Upright wall inside a welding carriage. It carries the drive's guide, the rail grip and a clutch. Positions are u/h: u across from the guide's centreline, h up from the floor.

- Floor: M6 screws at u −22 and 30, 5 mm dowels at u ±10, all in one line.
- Front: guide rail, 105 mm long, centred at 0/54, with M3 holes at ±12.5 and ±37.5.
- Clutch shaft at 21/123 in two 12 mm bushes, front and back; M8 ball plunger 13 mm above it.
- Grip nut, 16 mm body with a flange behind, at 0/144: pushed forward with 550 N.
- Back: lever bearing, M5 screws at ±14/36, pulled backward with 1.4 kN; spring, 10 mm, at 0/15; M3 pillars at −25 and 33, h 23 and 101.
- Keep below h 170 and below the line u + h = 185.
- The grip must lose little force through bending. 300 a year.

Stiffness decides the thickness. Between lever bearing and grip nut the wall is a cantilever 108 mm long with 550 N at its end. At 68 × 15 mm it bends 0.18 mm, and the wall below the bearing bends too and tilts it by 0.0012 rad, another 0.13 mm: about 0.3 mm in all. At 10 mm it would be about 1 mm, and take that out of the grip. The stress, about 30 MPa at the M5 holes, hardly matters, so 6061 does, milled from plate and anodised.

The wall is 158 mm high, with the top corner cut off at 45 degrees to stay under the sloping limit.

The grip nut's bore goes straight through, since the 550 N pulls the flange against the back face. Both bush seats lie on one axis. The M5 heads are sunk 6 mm from the front, out of the guide's way. The foot has M6 threads 12 mm deep, and dowel holes with a little play, so the wall drops on before it is screwed down.

CAD program (FreeCAD, mm):

```python
"""Bulkhead. Carries the motor's guide, the grip and the clutch. Its front face lies on y = 0; x = u - 25 and z = h + 89."""

import FreeCAD as App
import Part
from FreeCAD import Vector

PITCH = {3: 0.5, 4: 0.7, 5: 0.8, 6: 1, 8: 1.25, 10: 2, 20: 1}  # ISO 261 coarse, but for 10 and 20, which this part doesn't use
TAP_DRILL = {3: 2.5, 4: 3.3, 5: 4.2, 6: 5, 8: 6.8, 10: 8, 20: 19}
CLEAR = {3: 3.4, 4: 4.5, 5: 5.5, 6: 6.6, 8: 9}  # ISO 273 medium
HEAD_BORE = {3: 6.5, 4: 8, 5: 10, 6: 11}  # counterbores for ISO 4762
LEAD_IN = 0.4  # chamfer on bores and shaft ends
RUN = 0.03  # play of a running fit: it comes off a made shaft, or onto the bore for a bought one
BUSH8 = (8, 12, 16, 8)
GUIDE_PITCH = 25
DRIVE_X = -25  # the guide's centreline, u = 0
BOTTOM = 77
BASE_T = 12
DECK = BOTTOM + BASE_T
PIVOT_Z = 125
GRIP_Z = 233
FORK_SCREWS = (-14, 14)
SPRING_Z = 104
SPRING_SEAT = (10.5, 3)
GRIP_NUT = (16, 20, 2.5)  # body, flange, flange's thickness
WALL_T = 15
WALL_X = (-55, 13)
WALL_TOP = 247
WALL_CORNER = 23
WALL_SCREWS, WALL_DOWELS = (-47, 5), (-35, -15)
LIFT_RAIL_L = 105
LIFT_RAIL_Z = 143
CLUTCH_X = -4
CLUTCH_Z = 212
DETENT_R = 13
DETENT_M = 8
STANDOFFS = [(x, z) for x in (-50, 8) for z in (112, 190)]
Y = Vector(0, 1, 0)
Z = Vector(0, 0, 1)


def facing(way, *points):
    """Places on a face whose outward normal points that way."""
    return [(Vector(*point), way) for point in points]


def row_of(length):
    """Screw holes of a ball guide's rail, from its middle."""
    count = int((length - 10) // GUIDE_PITCH) + 1
    return [(k - (count - 1) / 2) * GUIDE_PITCH for k in range(count)]


def drilled(shape, places, d, depth):
    return shape.cut([Part.makeCylinder(d / 2, depth, point, -way) for point, way in places])


def sunk(shape, places, d, top):
    """A 90 degree countersink from top down to d."""
    return shape.cut([Part.makeCone(top / 2, d / 2, (top - d) / 2, point, -way) for point, way in places])


def seat(shape, places, d, depth):
    """A reamed or bored hole with a lead-in."""
    shape = drilled(shape, places, d, depth)
    return sunk(shape, places, d, d + 2 * LEAD_IN)


def tapped(shape, places, m, depth, blind=True):
    shape = drilled(shape, places, m, depth)
    if blind:
        shape = drilled(shape, places, TAP_DRILL[m], depth + 3 * PITCH[m])
    return shape


def counterbored(shape, places, m, depth, sink):
    shape = drilled(shape, places, CLEAR[m], depth)
    return drilled(shape, places, HEAD_BORE[m], sink)


FORK_SINK = 6

front = lambda *points: facing(-Y, *[(x, 0, z) for x, z in points])
back = lambda *points: facing(Y, *[(x, WALL_T, z) for x, z in points])
foot = lambda xs: facing(-Z, *[(x, WALL_T / 2, DECK) for x in xs])
left, right = WALL_X
outline = [(left, DECK), (right, DECK), (right, WALL_TOP - WALL_CORNER), (right - WALL_CORNER, WALL_TOP), (left, WALL_TOP), (left, DECK)]
wall = Part.Face(Part.makePolygon([Vector(x, 0, z) for x, z in outline])).extrude(Y * WALL_T)
wall = seat(wall, back((DRIVE_X, GRIP_Z)), GRIP_NUT[0], WALL_T)
wall = seat(wall, back((CLUTCH_X, CLUTCH_Z)), BUSH8[1], WALL_T)
wall = sunk(wall, front((CLUTCH_X, CLUTCH_Z)), BUSH8[1], BUSH8[1] + 2 * LEAD_IN)
wall = tapped(wall, back((CLUTCH_X, CLUTCH_Z + DETENT_R)), DETENT_M, WALL_T, blind=False)
wall = tapped(wall, front(*[(DRIVE_X, LIFT_RAIL_Z + z) for z in row_of(LIFT_RAIL_L)]), 3, 6)
wall = tapped(wall, back(*STANDOFFS), 3, 8)
wall = counterbored(wall, front(*[(DRIVE_X + x, PIVOT_Z) for x in FORK_SCREWS]), 5, WALL_T, FORK_SINK)
wall = drilled(wall, back((DRIVE_X, SPRING_Z)), *SPRING_SEAT)
wall = tapped(wall, foot(WALL_SCREWS), 6, 12)
wall = seat(wall, foot(WALL_DOWELS), 5 + RUN, 8)

result = wall.removeSplitter()
Part.show(result)
```
